Drive belts run along one side of a roller bed, between two troughs whose ends are 1,200 mm apart. This guard closes that gap from below and from both sides, and comes off downward for service with the axles in place.

Datum: the troughs' level mounting faces, and the middle of the gap.
- Lane 104 mm wide; cover underside at 172 mm.
- M8 bolts at 570 mm each way, 28 mm either side of the lane's middle.
- Axles cross at 532 mm each way, 124 mm up, and move 4 mm lengthwise. Their hubs, 66 mm in diameter, pass the outer wall.
- Crossbars, 50 mm wide, cross the lane at −326, −126, 0 and 145 mm; the lowest is 142 mm up.
- A gearmotor's nose, 80 mm across, enters the inner wall at −226 mm, 65 mm up.
- The bed's side frame stands 79 mm outside the lane, beyond the outer wall, from 22 mm up to the cover. Its bottom flange reaches in to 29 mm from the lane.
- The inner wall should support a cover that gives underfoot.
- 120 a year.

The guard has to rise past axles that stay in place, so it is a channel whose wall openings are all open at the top. It is laser-cut from 2.5 mm galvanised sheet and folded, 1,196 mm long, which leaves 2 mm at each trough. The zinc saves painting.

The axle slots are 78 mm wide: the 66 mm hub, 4 mm of travel each way and 2 mm to spare on each side. They end 35 mm below the axle, 2 mm under the hub.

The inner wall is 173.5 mm high and ends 1 mm below the cover, so it props the cover as soon as that gives. It is cut out round the crossbars. The outer wall is only 110 mm high. It is folded first and must pass the punch while the taller wall is bent. The 64.5 mm that it leaves open under the cover lies behind the side frame, which keeps off a hand that comes straight from that side. A hand from below can still reach up through the 29 mm between the frame's flange and the wall, and over the wall to the belts, so the bed must stand inside the plant's fence.

The opening for the gearmotor's nose is 110 mm wide and open at the top; otherwise the nose would stop the guard on its way up. It runs on down through the bend.

CAD program (FreeCAD, mm):

```python
"""Belt guard. z = 0 is the underside of its floor, 2.5 mm below the troughs' mounting faces; the outer wall is toward +x."""

import FreeCAD as App
import Part
from FreeCAD import Vector

ANGLE = 70
ANGLE_T = 8
BASE_TOP = 195
HEAVY_T = 8
CLEAR = {4: 4.5, 5: 5.5, 8: 9, 10: 11, 12: 13.5, 16: 17.5, 20: 22}  # clearance holes
CRANK = 40  # half the stroke
BLOCK_H = 57.2
SHAFT_Z = BASE_TOP + HEAVY_T + BLOCK_H
CAM_D = 52
BRACKET_H = 50
RUNNER_T = 12
RUNNER_Z = SHAFT_Z + CRANK + CAM_D / 2
SIDE_H = 150
SIDE_Z = RUNNER_Z + RUNNER_T + BRACKET_H
DECK_Z = SIDE_Z + SIDE_H
BAR_W = 50
BAR_H = 30
BEARER_Y = (0, 145)
COVER_T = 2.5
COVER_R = 2.5
AXLE_PITCH = 1064
AXLE_Y = [(k - 1.5) * AXLE_PITCH for k in range(4)]
AXLE_DROP = 48  # under the covers
SHORT_C, MIDDLE_C = 312, 760  # from the gearmotor to the two inner axles; the belts are the stock 8M lengths 896, 1792 and 2400
ROLL_Y = (SHORT_C ** 2 - MIDDLE_C ** 2) / (2 * AXLE_PITCH)
HANGER_Y = 100
BAR_Y = (ROLL_Y - HANGER_Y, ROLL_Y + HANGER_Y)
LANE_W, LANE_SLOT, LANE_SLOT_R = 104, 78, 35  # the belts' lane, and the slots in its walls for the axles
LANE_RELIEF = 10  # at the gearmotor's nose
TROUGH_DROP = 102
TROUGH_Y = 600
TROUGH_Z = DECK_Z - TROUGH_DROP
TROUGH_BOLT_X = 28
TROUGH_BOLT_GAUGE = 38
PAN_Z, PAN_PLAY, PAN_NOSE = TROUGH_Z - ANGLE - COVER_T, 2, 110  # belt guard, and its opening for the gearmotor
PAN_INNER_H = DECK_Z - PAN_Z - 1  # props the cover as soon as it gives
PAN_OUTER_H = 110  # its wall behind the side frame: as high as passes the punch
PAN_BOLTS = [(a * TROUGH_BOLT_X, b * (TROUGH_Y + ANGLE_T - TROUGH_BOLT_GAUGE)) for a in (-1, 1) for b in (-1, 1)]
PAN_LINE = [(s * (LANE_W - COVER_T) / 2, z) for s, z in ((-1, PAN_INNER_H), (-1, COVER_T / 2), (1, COVER_T / 2), (1, PAN_OUTER_H))]


def folded(line, t, r):
    """Section of a sheet t thick along a middle line with square corners, bent to the inside radius r."""
    points = [Vector(x, 0, z) for x, z in line]
    runs = [(b - a).normalize() for a, b in zip(points, points[1:])]
    normals = [Vector(-d.z, 0, d.x) for d in runs]
    sides, starts, ends = [], [], []
    for s in (1, -1):
        edges = []
        last = points[0] + normals[0] * (s * t / 2)
        starts.append(last)
        for k in range(1, len(points) - 1):
            before, after = normals[k - 1], normals[k]
            corner = points[k] + (before + after) * (s * t / 2)
            turn = before.x * after.z - before.z * after.x
            radius = r if turn * s > 0 else r + t
            a = corner - runs[k - 1] * radius
            b = corner + runs[k] * radius
            centre = a + b - corner
            middle = centre + (corner - centre).normalize() * radius
            edges.append(Part.LineSegment(last, a).toShape())
            edges.append(Part.Arc(a, middle, b).toShape())
            last = b
        end = points[-1] + normals[-1] * (s * t / 2)
        edges.append(Part.LineSegment(last, end).toShape())
        ends.append(end)
        sides.append(edges)
    left, right = sides
    start_cap = Part.LineSegment(*starts).toShape()
    end_cap = Part.LineSegment(*ends).toShape()
    return Part.Face(Part.Wire(left + [end_cap] + right[::-1] + [start_cap]))


def tube_slots(floor, *axles):
    """Open at the top, so that the rollers lift out."""
    slots = []
    height = 2 * (AXLE_DROP + LANE_SLOT_R)
    for y in axles:
        slot = Part.makeBox(2 * LANE_W, LANE_SLOT, height,
                            Vector(-LANE_W, y - LANE_SLOT / 2, DECK_Z - floor - height / 2))
        slots.append(slot.makeFillet(LANE_SLOT_R, [e for e in slot.Edges if e.BoundBox.XLength > LANE_W]))
    return slots


length = 2 * (TROUGH_Y - PAN_PLAY)
section = folded(PAN_LINE, COVER_T, COVER_R)
guard = section.translated(Vector(0, -length / 2, 0)).extrude(Vector(0, length, 0))

cuts = tube_slots(PAN_Z, *AXLE_Y[1:3])
width = BAR_W + 4 * PAN_PLAY
for y in BAR_Y + BEARER_Y:  # for the cradle bars and cover bearers
    cuts.append(Part.makeBox(LANE_W, width, 2 * BAR_H,
                             Vector(-LANE_W / 2, y - width / 2, DECK_Z - BAR_H - PAN_PLAY - PAN_Z)))
# for the gearmotor's nose, right through the bend
cuts.append(Part.makeBox(2 * LANE_RELIEF, PAN_NOSE, DECK_Z - PAN_Z,
                         Vector(-LANE_W / 2 - LANE_RELIEF, ROLL_Y - PAN_NOSE / 2, 0)))
for x, y in PAN_BOLTS:
    cuts.append(Part.makeCylinder(CLEAR[8] / 2, COVER_T, Vector(x, y, 0)))

for tool in cuts:
    guard = guard.cut(tool)

result = guard.removeSplitter()
Part.show(result)
```
